Body and grip of an air-driven sealant gun, used outdoors with gloves; 5,000 a year. Datum: barrel axis at the front face, x forward, z up, in mm.
- Front: an adaptor seats on the face. M32 × 1.5 spigot, 20 long; plain 32 neck, 4.7 long, with a 31.7 × 3.5 O-ring. It pulls with 0.7 kN.
- Valve axis: from (−66, −101), leaning 40° forward of upright. By depth: M12 × 1 bushing to 15, O-ring 10 × 1.5 on its 10.4 neck; 10.7 across to 22.5; 5.96 stem, sealed between 55 and 60, with an 8 collar at 47 to 50.5.
- Carry 6.3 bar air from depth 23 to 47 to the spigot, without leaks.
- Trigger: 6 thick, hub 6.8, 3 × 20 spring pin at (−20, −63), turns 16°. Stop it at x = −27.5 (z −69 to −73) released, and on the line (−22.4, −33) to (−27.3, −44.1) pulled.

The handle is a grip and a pressure vessel in one. A solid grip 23 mm thick would be porous if cast under pressure, so it is gravity cast in A356, impregnated and powder coated. The die parts on the middle plane with 2° of draft. The socket and the trigger slot are cored from the front at 1.5°, and the slot's own walls stop the trigger both ways.

Machining goes only where parts fit or air passes. The socket's mouth is bored to 38 mm, which squeezes the 3.5 mm cord 14% over the 32 mm neck. A countersink behind it keeps the first thread off that neck, so the adaptor's shoulder seats. The stem runs in a 6 mm reamed guide, 10.5 mm long, and a 30° funnel leads its O-ring in.

An 8 mm passage drilled from the base crosses the valve bore and opens into the socket. It passes over 4 mm behind the trigger slot. Its lower end is tapped M10 × 1 for a taper plug.

The part in FreeCAD (millimetres):

```python
"""Handle."""

import FreeCAD as App
import Part
from FreeCAD import Vector
from math import cos, radians, sin, sqrt, tan

HEAD_R, HEAD_CORNER_R, HEAD_EDGE_R, NECK_R = 24.5, 6, 2.5, 4
HEAD_W, HEAD_CROWN = 43, 0.8
HEAD_BACK = [(-40, 26), (-50.5, -2), (-42.5, -27)]
DOME_AXIS_X = 50  # the back is domed about an upright axis
PANEL_AT, PANEL_L, PANEL_H, PANEL_R, PANEL_DEPTH, PANEL_DRAFT = (-22, 3), 32, 18, 1, 1, 15
GRIP_ROWS = [  # z, back, front, and half the thickness
    (-16, -42.5, -10, 11), (-25, -43.5, -10, 11), (-34, -48, -10, 11), (-45, -53.5, -10.5, 11.5),
    (-56, -58, -12.5, 11.5), (-67, -60.5, -15.5, 11.5), (-78, -63, -20.5, 11.5), (-89, -68.5, -25, 11.5),
    (-100, -75.5, -27, 11.5), (-111, -82, -27.5, 11.5), (-122, -88, -28, 11.5)]
GRIP_CROWN, GRIP_BACK_BOW, GRIP_FRONT_BOW = 1, 2.5, 1
GRIP_BACK_R, GRIP_FRONT_R, BASE_R = 4, 3, 1.5
BASE_Z, HEEL, VALVE_ANGLE, PIVOT = -111.5, (-66, -101), 40, (-20, -63)
DRAFT, CORE_DRAFT, FACE_STOCK = 2, 1.5, 1.5
PIN_D = 3
SPIGOT_D = 32
SPIGOT_PITCH = 1.5
SOCKET_THREAD_L, SOCKET_BORE_L = 23, 27
SOCKET_LEAD_IN = 0.5  # countersinks the thread clear of the adaptor's plain neck, so that the shoulder seats
SOCKET_CORE_D, SOCKET_DEPTH, SOCKET_FLOOR_R = 29, 43, 3
GLAND_D, GLAND_L, GLAND_LEAD_IN = 38, 4.7, 0.5  # the standard housing of a P32 ring
INLET_D = 12
INLET_PITCH = 1
INLET_THREAD_L = 17
CHAMBER_L, THROAT_D, THROAT_L = 23, 10.2, 49.5  # the step between them stands behind the valve's seat
GUIDE_D, GUIDE_END, GUIDE_WALL = 6, 63.5, 2.5
FUNNEL_D, FUNNEL_ANGLE = 10, 30  # leads the stem's O-ring into the guide
DRILL_POINT = 118
PASSAGE_X, PASSAGE_ANGLE, PASSAGE_D, PASSAGE_L = -43.5, 5, 8, 102
PLUG_D = 10
PLUG_PITCH = 1
PLUG_SPOT_D, PLUG_SPOT_L, PLUG_THREAD_L, PLUG_BORE_L = 12, 2, 13, 16
BLADE_TOP = [(-14, -33.5), (-6, -35), (5, -41.5)]
TRIGGER_PULL = 16
TAIL = [(-22.5, -73.5), (-27.5, -73.5), (-27.5, -69)]  # stops the return
SHOULDER = (73, -3.5)
SLOT_W, SLOT_TOP, SLOT_BOTTOM, SLOT_R = 6.8, -31.5, -76.5, 1.5
INLET_RELIEF_L = 2
INLET_GLAND_D = 12.8
BREAK = 0.3
POINT = 1 / tan(radians(DRILL_POINT / 2))
CHAMBER_D = INLET_D - INLET_PITCH
FUNNEL_AT = THROAT_L + (THROAT_D - FUNNEL_D) / 2 * POINT
GUIDE_AT = FUNNEL_AT + (FUNNEL_D - GUIDE_D) / 2 / tan(radians(FUNNEL_ANGLE))
VALVE = App.Placement(Vector(HEEL[0], 0, HEEL[1]), App.Rotation(Vector(0, 1, 0), VALVE_ANGLE))
PASSAGE = App.Placement(Vector(PASSAGE_X, 0, BASE_Z), App.Rotation(Vector(0, 1, 0), PASSAGE_ANGLE))
SOCKET = App.Placement(Vector(0, 0, 0), App.Rotation(Vector(0, 1, 0), -90))


def by_valve(depth, ahead=0):
    """The place (x, z) at a depth from the heel, and so far ahead of the valve's axis."""
    place = VALVE.multVec(Vector(ahead, 0, depth))
    return place.x, place.z


def pulled(place):
    """Where a point of the trigger lies at full pull."""
    x, z, turn = place[0] - PIVOT[0], place[1] - PIVOT[1], radians(TRIGGER_PULL)
    return PIVOT[0] + x * cos(turn) - z * sin(turn), PIVOT[1] + x * sin(turn) + z * cos(turn)


def meet(a, b, c, d):
    """Where the line through a and b crosses that through c and d."""
    ux, uz, vx, vz = b[0] - a[0], b[1] - a[1], d[0] - c[0], d[1] - c[1]
    t = ((c[0] - a[0]) * vz - (c[1] - a[1]) * vx) / (ux * vz - uz * vx)
    return a[0] + t * ux, a[1] + t * uz


def turned(points, place):
    """A solid of revolution through (radius, height) points, about the place's upright axis."""
    outline = Part.makePolygon([Vector(r, 0, h) for r, h in points + points[:1]])
    body = Part.Face(outline).revolve(Vector(0, 0, 0), Vector(0, 0, 1), 360)
    body.Placement = place
    return body


def corner_round(a, b, corner, radius):
    """Start, middle and end of the fillet inside circles a and b, at their corner."""
    reach_a, reach_b = a.Radius - radius, b.Radius - radius
    span = b.Center - a.Center
    length = span.Length
    along = (reach_a**2 - reach_b**2 + length**2) / (2 * length)
    across = sqrt(reach_a**2 - along**2)
    unit = span * (1 / length)
    normal = Vector(-unit.y, unit.x, 0)
    centres = [a.Center + unit * along + normal * offset for offset in (across, -across)]
    centre = min(centres, key=lambda p: (p - corner).Length)
    return [centre + d.normalize() * radius for d in (centre - a.Center, corner - centre, centre - b.Center)]


def grip_section(z, back, front, half):
    edge, rear, fore = half - GRIP_CROWN, back + GRIP_BACK_BOW, front - GRIP_FRONT_BOW
    arcs = [
        ((rear, edge), (back, 0), (rear, -edge)),
        ((rear, -edge), ((back + front) / 2, -half), (fore, -edge)),
        ((fore, -edge), (front, 0), (fore, edge)),
        ((fore, edge), ((back + front) / 2, half), (rear, edge)),
    ]
    arcs = [[Vector(x, y, z) for x, y in arc] for arc in arcs]
    circles = [Part.Circle(*arc) for arc in arcs]
    radii = (GRIP_BACK_R, GRIP_FRONT_R, GRIP_FRONT_R, GRIP_BACK_R)
    rounds = [corner_round(circles[i], circles[(i + 1) % 4], arcs[i][2], radii[i]) for i in range(4)]
    edges = []
    for i in range(4):
        edges.append(Part.Arc(rounds[i - 1][2], arcs[i][1], rounds[i][0]).toShape())
        edges.append(Part.Arc(*rounds[i]).toShape())
    return Part.Wire(edges)


def die_block(place):
    """The room above a floor that rises by the draft to both sides of the parting plane."""
    side, size = HEAD_W / 2, 150
    rise = side * tan(radians(DRAFT))
    points = [(0, 0), (side, rise), (side, size), (-side, size), (-side, rise), (0, 0)]
    outline = Part.makePolygon([Vector(-size, y, z) for y, z in points])
    block = Part.Face(outline).extrude(Vector(2 * size, 0, 0))
    block.Placement = place
    return block


def panel_outline(radius, y):
    """The panel's outline at y, with its corners rounded about fixed centres."""
    dx, dz = PANEL_L / 2 - PANEL_R, PANEL_H / 2 - PANEL_R
    arcs = []
    for i, (sx, sz) in enumerate([(1, 1), (-1, 1), (-1, -1), (1, -1)]):
        centre = Vector(PANEL_AT[0] + sx * dx, y, PANEL_AT[1] + sz * dz)
        angles = [radians(90 * i + a) for a in (0, 45, 90)]
        arcs.append([centre + Vector(cos(a), 0, sin(a)) * radius for a in angles])
    edges = []
    for i in range(4):
        edges.append(Part.Arc(*arcs[i]).toShape())
        edges.append(Part.LineSegment(arcs[i][2], arcs[(i + 1) % 4][0]).toShape())
    return Part.Wire(edges)


def handle_outside():
    """The handle as the two die halves form it, with stock on its front and heel."""
    side, belly, eaves = HEAD_W / 2, -sqrt(HEAD_R**2 - HEAD_W**2 / 4), HEAD_R - HEAD_CROWN

    base = die_block(App.Placement(Vector(0, 0, BASE_Z), App.Rotation()))
    heel = die_block(VALVE * App.Placement(Vector(0, 0, -FACE_STOCK), App.Rotation()))
    die = base.common(heel)
    grip = Part.makeLoft([grip_section(*row) for row in GRIP_ROWS], True, False, False, 8).common(die)
    # the outline of the base and the heel
    outline = [e for e in grip.Edges if not isinstance(e.Curve, Part.Line) and e.CenterOfMass.z < HEEL[1] + 10]
    grip = grip.makeFillet(BASE_R, outline)

    arc = Part.Arc(Vector(FACE_STOCK, -side, belly), Vector(FACE_STOCK, 0, -HEAD_R), Vector(FACE_STOCK, side, belly))
    roof = Part.makePolygon([Vector(FACE_STOCK, y, z) for y, z in
                             [(side, belly), (side, eaves), (0, HEAD_R), (-side, eaves), (-side, belly)]])
    head = Part.Face(Part.Wire([arc.toShape()] + roof.Edges)).extrude(Vector(HEEL[0], 0, 0))
    middle_x = FACE_STOCK + HEEL[0] / 2
    corners = [e for e in head.Edges
               if abs(e.CenterOfMass.x - middle_x) < 1 and e.CenterOfMass.z < HEAD_R - HEAD_CROWN / 2]
    head = head.makeFillet(HEAD_CORNER_R, corners)

    top, middle, bottom = [Vector(DOME_AXIS_X, DOME_AXIS_X - x, z) for x, z in HEAD_BACK]
    rest = Part.makePolygon([bottom, Vector(DOME_AXIS_X, 0, bottom.z), Vector(DOME_AXIS_X, 0, top.z), top])
    dome = Part.Face(Part.Wire([Part.Arc(top, middle, bottom).toShape()] + rest.Edges))
    dome = dome.revolve(Vector(DOME_AXIS_X, 0, 0), Vector(0, 0, 1), 360)
    head = head.common(dome)
    faces = sorted(head.Faces, key=lambda f: f.CenterOfMass.x)
    head = head.makeFillet(HEAD_EDGE_R, faces[0].Edges + faces[-1].Edges)

    # the neck, where the grip runs into the head
    neck = App.BoundBox(-50, -13, -26, -5, 13, -16)
    handle = head.fuse(grip)
    handle = handle.makeFillet(NECK_R, [e for e in handle.Edges if neck.isInside(e.BoundBox)])

    floor_r = PANEL_R - PANEL_DEPTH * tan(radians(PANEL_DRAFT))
    panel = Part.makeLoft([panel_outline(PANEL_R, side), panel_outline(floor_r, side - PANEL_DEPTH)], True, True)
    return handle.cut(panel).cut(panel.mirror(Vector(0, 0, 0), Vector(0, 1, 0)))


def socket_core():
    length = SOCKET_DEPTH + FACE_STOCK
    mouth = SOCKET_CORE_D / 2
    floor = mouth - length * tan(radians(CORE_DRAFT))
    core = turned([(0, -FACE_STOCK), (mouth, -FACE_STOCK), (floor, SOCKET_DEPTH), (0, SOCKET_DEPTH)], SOCKET)
    end = min(core.Faces, key=lambda f: f.CenterOfMass.x)
    return core.makeFillet(SOCKET_FLOOR_R, end.Edges)


def slot_core():
    """The trigger's slot: its back wall stops the pull, its lower wall the return."""
    wall = pulled(BLADE_TOP[0]), pulled(by_valve(*SHOULDER))
    ahead = GUIDE_D / 2 + GUIDE_WALL
    upper = meet(*wall, (0, SLOT_TOP), (1, SLOT_TOP))
    lower = meet(*wall, by_valve(GUIDE_END), by_valve(GUIDE_END, ahead))
    rest = meet(*TAIL[1:], by_valve(0, ahead), by_valve(GUIDE_END, ahead))
    start = (FACE_STOCK, SLOT_TOP + 1)
    points = [start, upper, lower, by_valve(GUIDE_END, ahead), rest, (rest[0], SLOT_BOTTOM),
              (FACE_STOCK, SLOT_BOTTOM - 1), start]
    side = Part.Face(Part.makePolygon([Vector(x, -SLOT_W, z) for x, z in points])).extrude(Vector(0, 2 * SLOT_W, 0))
    corners = [e for e in side.Edges if abs(e.CenterOfMass.y) < 1 and e.CenterOfMass.x < FACE_STOCK - 0.1]
    side = side.makeFillet(SLOT_R + 0.2, corners)

    deep, mouth = lower[0] - 1, SLOT_W / 2 + (FACE_STOCK - lower[0]) * tan(radians(CORE_DRAFT))
    points = [(deep, -SLOT_W / 2), (FACE_STOCK, -mouth), (FACE_STOCK, mouth), (deep, SLOT_W / 2), (deep, -SLOT_W / 2)]
    plan = Part.Face(Part.makePolygon([Vector(x, y, 0) for x, y in points])).extrude(Vector(0, 0, BASE_Z))

    core = side.common(plan)
    faces = sorted(core.Faces, key=lambda f: f.CenterOfMass.y)
    edges = [e for e in faces[0].Edges + faces[-1].Edges if e.CenterOfMass.x < FACE_STOCK - 0.1]
    return core.makeFillet(SLOT_R, edges)


def socket_bore():
    gland, thread, bore = GLAND_D / 2, SPIGOT_D / 2, (SPIGOT_D - SPIGOT_PITCH) / 2
    return turned([(0, 0), (gland + GLAND_LEAD_IN, 0), (gland, GLAND_LEAD_IN / tan(radians(30))), (gland, GLAND_L),
                   (thread + SOCKET_LEAD_IN, GLAND_L), (thread, GLAND_L + SOCKET_LEAD_IN / tan(radians(30))),
                   (thread, SOCKET_THREAD_L), (bore, SOCKET_THREAD_L), (bore, SOCKET_BORE_L), (0, SOCKET_BORE_L)], SOCKET)


def valve_bore():
    gland, thread, chamber, throat, guide = INLET_GLAND_D / 2, INLET_D / 2, CHAMBER_D / 2, THROAT_D / 2, GUIDE_D / 2
    return turned([(0, 0), (gland + BREAK, 0), (gland, BREAK), (gland, INLET_RELIEF_L), (thread, INLET_RELIEF_L),
                   (thread, INLET_THREAD_L), (chamber, INLET_THREAD_L), (chamber, CHAMBER_L), (throat, CHAMBER_L + (chamber - throat) * POINT),
                   (throat, THROAT_L), (FUNNEL_D / 2, FUNNEL_AT), (guide, GUIDE_AT), (guide, GUIDE_END + SLOT_R), (0, GUIDE_END + SLOT_R)], VALVE)


def air_passage():
    spot, thread, bore, way = PLUG_SPOT_D / 2, PLUG_D / 2, (PLUG_D - PLUG_PITCH) / 2, PASSAGE_D / 2
    return turned([(0, -PLUG_SPOT_L), (spot, -PLUG_SPOT_L), (spot, PLUG_SPOT_L), (thread + BREAK, PLUG_SPOT_L), (thread, PLUG_SPOT_L + BREAK),
                   (thread, PLUG_THREAD_L), (bore, PLUG_THREAD_L), (bore, PLUG_BORE_L),
                   (way, PLUG_BORE_L + (bore - way) * POINT), (way, PASSAGE_L), (0, PASSAGE_L)], PASSAGE)


def make_handle():
    handle = handle_outside()
    # face off the front and the heel
    for face in (SOCKET, VALVE):
        stock = Part.makeBox(300, 300, 50)
        stock.Placement = face * App.Placement(Vector(-150, -150, -50), App.Rotation())
        handle = handle.cut(stock)
    for room in (socket_core(), slot_core(), socket_bore(), air_passage(), valve_bore()):
        handle = handle.cut(room)
    pin = Part.makeCylinder(PIN_D / 2, 2 * HEAD_W, Vector(PIVOT[0], -HEAD_W, PIVOT[1]), Vector(0, 1, 0))
    return handle.cut(pin)


result = make_handle()
Part.show(result)
```
